- The piece a user presses down to clamp a tool chest's lid, and lifts with one finger to free it.
- Datum: its pivot pin, 2.5 mm; y up, z out from the chest.
- It turns between two cheeks 11.4 mm apart. The base plate's face is at z = -4.5.
- A 2.4 mm wire loop pivots in it, 6 mm from the pin, and hooks over a point at y = 27.5, z = -0.8.
- Shut, the loop's pivot must lie 1 to 2 mm behind the line from hook to pin, with the lever resting on the plate.
- A padlock eye, 1 mm thick and 11 mm across, stands on the centre line at y = -19, z = 3.3, and must come through the lever.
- Loop pull: 300 N shut, about 400 N passing centre.
- Wet, dirty hands; 100,000 a year.

A U-section straddles the pin and gives the loop a hole in each flange. It is 11 mm wide, 0.2 mm clear of each cheek.

The flanges' lower edges are cut so that they meet the plate when the lever leans in by 14°. The loop's pivot then lies 1.6 mm past the line from hook to pin, in the middle of the range asked.

At 400 N each loop hole bears 200/(2.4 × 1) = 83 MPa. HC340LA strip (S355 class), 1 mm thick, yields at about four times that.

- **Slot:** 2 mm wide, along the middle of the face and into the tip, for the padlock eye.
- **Tip:** round, 6.3 mm in radius and kicked out by 40°, which leaves about 6 mm under its end for a finger.
- **Face:** a small nib stands above the slot.

A progressive die makes it and forms the kick last; then it is tumbled and chrome plated.

CAD program (OpenSCAD, mm):

```openscad
// Latch lever. About its pin, with the face along y and a round tip kicked out for the finger.

$fn = 96;
eps = 0.01;

RELIEF = 1;
FIT_T = 1;
PIVOT = [0, -14.5, 5.5];
PIVOT_D = 2.5;
PIVOT_EAR = 3.1;
LEVER_X = 5.5;
LEVER_FACE = 4.5;
LEVER_TOP = 3.8;
LEVER_KNEE = -22;
LEVER_TIP_R = 6.3;
LEVER_SLOT = 2;
LEVER_R = 0.8;
NIB_Y = -8.8;
NIB_D = 1;
NIB_H = 0.4;
LEVER_TILT = 14;
LEVER_KICK = 40;
THROW = [0, -6, 0];  // the loop's ends, from the lever's pin: they pass 1.6 over centre
LOOP_D = 2.4;
LOOP_PLAY = 0.3;

under = LEVER_FACE - FIT_T;
wall = under - LEVER_R - 0.1;
lip = LEVER_TOP - FIT_T;
first = lip - RELIEF;
last = LEVER_KNEE + 2.1;
neck = LEVER_KNEE + 1;
web = LEVER_X - FIT_T - LEVER_R - 0.1;
rest = [for (y = [last, THROW.y]) [y, (FIT_T - PIVOT.z) / cos(LEVER_TILT) - y * tan(LEVER_TILT)]];

tip_under = [LEVER_KNEE - 1.5 * cos(LEVER_KICK), under + 1.5 * sin(LEVER_KICK)];

// points of an arc about c, from angle a to angle b
function arc(c, r, a, b) =
    let (steps = ceil(abs(b - a) * $fn / 360))
    [for (i = [0:steps]) let (t = a + (b - a) * i / steps) c + r * [cos(t), sin(t)]];

// a profile drawn in y and z, extruded along x
module along_x(x, length) {
    translate([x, 0, 0]) rotate([90, 0, 90]) linear_extrude(length) children();
}

// the underside of the tip, where its round begins
module at_tip() {
    translate([0, tip_under.x, tip_under.y]) rotate([-LEVER_KICK, 0, 0]) children();
}

// face, bent down into the flanges
module channel() {
    x = LEVER_X - FIT_T - LEVER_R;
    z = under - LEVER_R;
    translate([0, first, 0]) rotate([90, 0, 0]) linear_extrude(first - last)
        polygon(concat(
            [[-LEVER_X, wall]],
            arc([-x, z], LEVER_R + FIT_T, 180, 90),
            arc([x, z], LEVER_R + FIT_T, 90, 0),
            [[LEVER_X, wall], [LEVER_X - FIT_T, wall]],
            arc([x, z], LEVER_R, 0, 90),
            arc([-x, z], LEVER_R, 90, 180),
            [[FIT_T - LEVER_X, wall]]
        ));
}

// web, bent down into the lip
module strip() {
    bend = [lip - LEVER_R, under - LEVER_R];
    along_x(-web, 2 * web)
        polygon(concat(
            [[neck - eps, under], [neck - eps, LEVER_FACE]],
            arc(bend, LEVER_R + FIT_T, 90, 0),
            [[LEVER_TOP, 1.7], [lip, 1.7]],
            arc(bend, LEVER_R, 0, 90)
        ));
}

// knee and round tip
module knee() {
    bend = [LEVER_KNEE + (1.5 + FIT_T) * tan(LEVER_KICK / 2), under + 1.5 + FIT_T];
    end = tip_under + (LEVER_TIP_R + 1) * [-cos(LEVER_KICK), sin(LEVER_KICK)];
    intersection() {
        along_x(-LEVER_TIP_R - 1, 2 * LEVER_TIP_R + 2)
            polygon(concat(
                [[neck, under]],
                arc(bend, 1.5 + FIT_T, 270, 270 - LEVER_KICK),
                [end, end + FIT_T * [sin(LEVER_KICK), cos(LEVER_KICK)]],
                arc(bend, 1.5, 270 - LEVER_KICK, 270),
                [[neck, LEVER_FACE]]
            ));
        at_tip() linear_extrude(6, center = true) hull() {
            circle(r = LEVER_TIP_R);
            translate([-LEVER_TIP_R, 0]) square([2 * LEVER_TIP_R, 4]);
        }
    }
}

// where the ear's round meets the straight edge up to the end of the flange
rise = wall + PIVOT_EAR;
share = 2 * PIVOT_EAR * rise / (first * first + rise * rise);
ear_end = [share * first, share * rise - PIVOT_EAR];

module flange() {
    difference() {
        polygon(concat(
            [[last, wall + eps], [last, wall]],
            rest,
            arc([0, 0], PIVOT_EAR, -90, atan2(ear_end.y, ear_end.x)),
            [[first, wall], [first, wall + eps]]
        ));
        circle(d = PIVOT_D + 0.2);
        // the loop pulls against the top of its holes
        translate([THROW.y - LOOP_PLAY / 2, THROW.z]) circle(d = LOOP_D + LOOP_PLAY);
    }
}

module slot(y, length) {
    linear_extrude(6, center = true) hull()
        for (side = [-1, 1])
            translate([0, y + side * (length - LEVER_SLOT) / 2]) circle(d = LEVER_SLOT);
}

module nib() {
    translate([0, NIB_Y, -eps])
        cylinder(h = NIB_H + eps, r1 = NIB_D / 2 + NIB_H + eps, r2 = NIB_D / 2);
}

difference() {
    union() {
        channel();
        strip();
        knee();
        for (x = [-LEVER_X, LEVER_X - FIT_T])  // the flanges stop the lever on the base plate
            along_x(x, FIT_T) flange();
        // nib above the slot; it stands clear of the slot's end
        translate([0, 0, LEVER_FACE]) nib();
    }

    // slot for the padlock eye
    translate([0, 0, under]) slot(-17.5, 11.6);
    at_tip() slot(1, 7);

    // hollow under the nib
    translate([0, 0, under]) nib();
}
```
